The video transmitter of a small drone needs a carrier under the tail of its canopy.

Positions are in mm from the craft's centre, x forward.

- Two bosses, 3 across, at x = -38.7, y = ±2.7, come down from the roof and take 1.4 tapping screws from below. They are the only support.
- Transmitter: 14 long, 13 wide, centred at x = -24, on adhesive foam of 12 x 8 on top, with a 2 mm cable tie round it as well, since it runs hot.
- Its 5.8 GHz antenna leaves to the rear between the bosses.
- Transmitter and antenna weigh 2 g and see 53 m/s² at full thrust.
- 5,000 a year, at low cost.

This is a small bracket held at one end. The load is 2 g x 53 m/s² = 0.1 N at 15 mm from the screws, under 1 MPa in a 1.5 mm plate, so I choose the material for heat and price. Phenolic laminate stands a hot transmitter, and carbon would cost more for stiffness that isn't needed. It is drilled and routed from sheet.

The plate runs from x = -40.9 to -17, so the transmitter lies on it over its full length. It is 14 mm wide there, half a millimetre more than the board on each side, and the tie bears on the plate's edges. Toward the bosses it narrows to 9.8 mm, which is enough round two 1.6 mm holes. The corners are rounded to 2 mm, and there is a shallow round notch in the rear edge.

CAD program (CadQuery, mm):

```python
"""Tail plate."""

import cadquery as cq

SIDES = (-1, 1)
CLEAR_14 = 1.6
PLATE_T = 1.5
TAIL_X = -38.7
TAIL_Y = 2.7
PLATE_X1, PLATE_HALF, PLATE_EAR = -17, 7, 2.2


def both_sides(points):
    """A half outline (x, y), with its mirror image across the centre line."""
    return points + [(x, -y) for x, y in points[::-1] if y]


rear = TAIL_X - PLATE_EAR
plate = (
    cq.Workplane("XY")
    .polyline(both_sides([(rear, TAIL_Y + PLATE_EAR), (TAIL_X + 2, TAIL_Y + PLATE_EAR), (TAIL_X + 8, PLATE_HALF), (PLATE_X1, PLATE_HALF)]))
    .close()
    .extrude(PLATE_T)
    .edges("|Z")
    .fillet(PLATE_EAR - 0.2)
)
notch = cq.Workplane("XY").center(rear - 0.7, 0).circle(1.7).extrude(PLATE_T)
holes = (
    cq.Workplane("XY")
    .pushPoints([(TAIL_X, s * TAIL_Y) for s in SIDES])
    .circle(CLEAR_14 / 2)
    .extrude(PLATE_T)
)

result = plate.cut(notch).cut(holes)
```
